- Fixed half of a folding joint on a drone arm; four a machine, 600 a year.
- Datum: centre of the joint's flat face; x out along the arm, y toward the fold pin, z along it.
- Frame: a flat face at x −109 with four M6 threads at y, z = ±17.5.
- Fold pin: 10 mm, at y 41. It turns in flanged bushes of 12 mm outside, with 1 mm flanges. The arm's ears leave 34.2 mm between them. The arm swings up to 131°.
- The arm's mating face is 58 mm square.
- Latch: a lever 28 mm wide has a toe of 5 mm radius centred at (−15, −37.5). It pulls outward along x with up to 4 kN, on a 1 mm bearing liner. As it opens, the lever's end needs room behind the toe: it swings in to y −25, and the 52 mm long pin through it to y −29.
- A 21 mm cable conduit runs along the x axis.
- Thrust: 530 N across the arm, 718 mm out.

The joint's face sees 530 × 0.718 = 381 N m, and the latch adds 4 kN on a small seat. I mill the stub from 7075-T6, which gives that strength at low weight.

The body is a 58 mm square block, 109 mm long, matching the arm's face. A 25 mm bore passes the conduit. The four M6 screws sit in 11 mm wells that run from the fold face to a 15 mm floor. They are driven from the open joint, and short screws do.

The knuckle is 32 mm wide, which with two 1 mm flanges leaves 0.2 mm between the ears. Its 12 mm bore is reamed through in one pass, so both bushes line up. A 7 mm relief beside it gives the cutter room.

On the other side a 28 mm wide lip forms the toe's seat, with a 6 mm radius for toe plus liner. A 5 mm deep trough behind it clears the opening lever. Shallow pockets in both flanks save weight.

CAD program (build123d, mm):

```python
"""Hinge stub."""

import math
from build123d import *

SIDES = (-1, 1)
LEAD = 0.5  # the usual lead-in
HINGE, STUB_L, STUB_EDGE, STUB_BOLT, STUB_FLOOR, CABLE_WAY = 58, 109, 5, 17.5, 15, 25
PIN_Y = 41
PIN_D = 10
KNUCKLE_R = 11
KNUCKLE_HALF = 16
RELIEF_D = 7
MOUTH_LEAD = 2
TOE = (-15, -37.5)
TOE_R = 5
SEAT_WRAP = (50, -25)
LATCH_HALF = 14
LINER_T = 1
LEVER_UNDER = -45
X = Vector(1, 0, 0)
Z = Vector(0, 0, 1)
FOOTED = (Align.CENTER, Align.CENTER, Align.MIN)
CUT = Mode.SUBTRACT
CLEAR = {3: 3.4, 4: 4.5, 5: 5.5, 6: 6.6, 8: 9}


def sin(a):
    return math.sin(math.radians(a))


def cos(a):
    return math.cos(math.radians(a))


def tan(a):
    return math.tan(math.radians(a))


def outline(points):
    """A polygon whose corners (x, y, radius) are rounded."""
    with BuildSketch(mode=Mode.PRIVATE) as sketch:
        Polygon(*[p[:2] for p in points], align=None)
        for radius in {p[2] for p in points if len(p) > 2}:
            corners = [Vector(*p[:2]) for p in points if tuple(p[2:]) == (radius,)]
            fillet([v for v in sketch.vertices() if any((Vector(v) - c).length < 1e-4 for c in corners)], radius)
    face = sketch.sketch.face()
    return face if face.normal_at().Z > 0 else -face


def prism(points, start, stop, plane=Plane.XY, mode=Mode.ADD):
    extrude(plane.offset(start) * outline(points), stop - start, dir=plane.z_dir, mode=mode)


def block(x, y, z, radius=0, plane=Plane.XY, mode=Mode.ADD):
    corner = (radius,) if radius else ()
    prism([(x[0], y[0], *corner), (x[1], y[0], *corner), (x[1], y[1], *corner), (x[0], y[1], *corner)], *z, plane, mode)


def pegs(points, along, d, length, mode=Mode.ADD):
    with Locations(*[Plane(p, z_dir=along).location for p in points]):
        Cylinder(d / 2, length, align=FOOTED, mode=mode)


def holes(points, along, d, depth):
    pegs(points, along, d, depth, CUT)


def lead_ins(points, along, d, size=LEAD):
    """A chamfer at the mouth of each hole."""
    with Locations(*[Plane(p, z_dir=along).location for p in points]):
        Cone(d / 2 + size, d / 2, size, align=FOOTED, mode=CUT)


def through_seat(point, along, d, length):
    """A close hole, with a lead-in at both ends."""
    holes([point], along, d, length)
    lead_ins([point], along, d)
    lead_ins([Vector(point) + along * length], -along, d)


def polar(centre, radius, angle):
    return centre[0] + radius * cos(angle), centre[1] + radius * sin(angle)


def square(a, b):
    return [(i * a, j * b) for i in SIDES for j in SIDES]


def pair(half):
    return (-half, half)


def knuckle_relief():
    holes([(0, PIN_Y - KNUCKLE_R - RELIEF_D / 2, -HINGE / 2)], Z, RELIEF_D, HINGE)  # room for the cutter


def seat_corner(first, second, r=TOE_R):
    """Where two faces meet that touch the toe, or its liner's back, in these directions; it is rounded to them."""
    return (*polar(TOE, r / cos((first - second) / 2), (first + second) / 2), r)


def seat_face(wrap, y, r=TOE_R):
    """Where the face that touches the toe, or its liner's back, in this direction passes y."""
    x0, y0 = polar(TOE, r, wrap)
    return x0 - (y - y0) * tan(wrap), y


half, floor, lip, back = HINGE / 2, 5 - HINGE / 2, LEVER_UNDER + 2.5, TOE_R + LINER_T
upper = lambda y: seat_face(SEAT_WRAP[0], y, back)
with BuildPart() as stub:
    Box(STUB_L, HINGE, HINGE, align=(Align.MAX, Align.CENTER, Align.CENTER))
    chamfer(stub.edges().filter_by(Axis.X), STUB_EDGE)
    prism([(-48, -half - 1), (-36, floor, 10), (*upper(floor), 10), upper(-half - 1)], -half, half, mode=CUT)  # room for the lever's end and its pin as the lever opens
    prism([(0, floor), (0, lip, 2), (*seat_face(SEAT_WRAP[1], lip, back), 1), seat_corner(*SEAT_WRAP, back), upper(-half), (upper(-half)[0], floor)], -LATCH_HALF, LATCH_HALF)  # the toe's seat
    prism([(-44, half - 1), (-44, half), (-30, half, 10), (-KNUCKLE_R * sin(35), PIN_Y + KNUCKLE_R * cos(35)), (0, PIN_Y), (0, half - 1)], -KNUCKLE_HALF, KNUCKLE_HALF)
    pegs([(0, PIN_Y, -KNUCKLE_HALF)], Z, 2 * KNUCKLE_R, 2 * KNUCKLE_HALF)
    knuckle_relief()
    through_seat((0, PIN_Y, -KNUCKLE_HALF), Z, PIN_D + 2, 2 * KNUCKLE_HALF)
    for z in ((-half, -half + 3), (half - 3, half)):
        block((-STUB_L + 10, -14), pair(18), z, 6, mode=CUT)
    holes([(0, 0, 0)], -X, CABLE_WAY, STUB_L)
    lead_ins([(0, 0, 0)], -X, CABLE_WAY, MOUTH_LEAD)
    holes([(0, *p) for p in square(STUB_BOLT, STUB_BOLT)], -X, 11, STUB_L - STUB_FLOOR)
    holes([(0, *p) for p in square(STUB_BOLT, STUB_BOLT)], -X, CLEAR[6], STUB_L)

result = stub.part
```
